This part carries a self-adhesive magnetic tape, 94 x 10 x 1.4 mm, on top of an aluminium slide. A fixed read head looks down at it, with its face 5.9 mm above the slide; the gap to the tape may be 0.1 to 1 mm. Measure from the slide's rear end. M2.5 threads lie on one line at 11.5 and 112.5 mm, and the tape is centred between them. At the ends of travel the 24 mm long head passes over the fixing screws, whose button heads are 1.4 mm high. A fixed pad runs alongside, 5.3 mm from the line of holes. A turning fork begins 117.5 mm from the rear end. The frame is wiped with alcohol. 300 a year.

The head's height settles the thickness: 5.9 less 1.4 for the tape and 0.5 for a gap near the middle of its range leaves 4 mm. At 10 mm wide the strip backs the full tape and clears the pad by 0.3 mm.

It is cut from aluminium flat bar, drilled twice and anodised. Being the same metal as the slide, it grows with it as the frame warms.

The strip is 115.5 mm long, flush with the slide's rear end and 2 mm short of the fork. The 2.9 mm holes are plain, without countersinks: the button heads stand no higher than the tape, so the read head passes over them, and the tape ends about 1 mm short of each head.

The part in FreeCAD (millimetres):

```python
"""Scale strip. The origin is on its underside, midway between the holes; the slide's rear end is at y = 62."""

import FreeCAD as App
import Part
from FreeCAD import Vector

CLEAR = {2: 2.4, 2.5: 2.9, 3: 3.4, 4: 4.5, 5: 5.5, 6: 6.6}
SCALE_W = 10
AP_CAP_Y = 115
STRIP_T = 4
STRIP_Y = 53
STRIP_PITCH = 101

y_min = -STRIP_PITCH / 2 - 3
y_max = AP_CAP_Y - STRIP_Y

strip = Part.makeBox(SCALE_W, y_max - y_min, STRIP_T, Vector(-SCALE_W / 2, y_min, 0))

holes = [
    Part.makeCylinder(CLEAR[2.5] / 2, STRIP_T + 2, Vector(0, y, -1))
    for y in (-STRIP_PITCH / 2, STRIP_PITCH / 2)
]

result = strip.cut(holes)
Part.show(result)
```
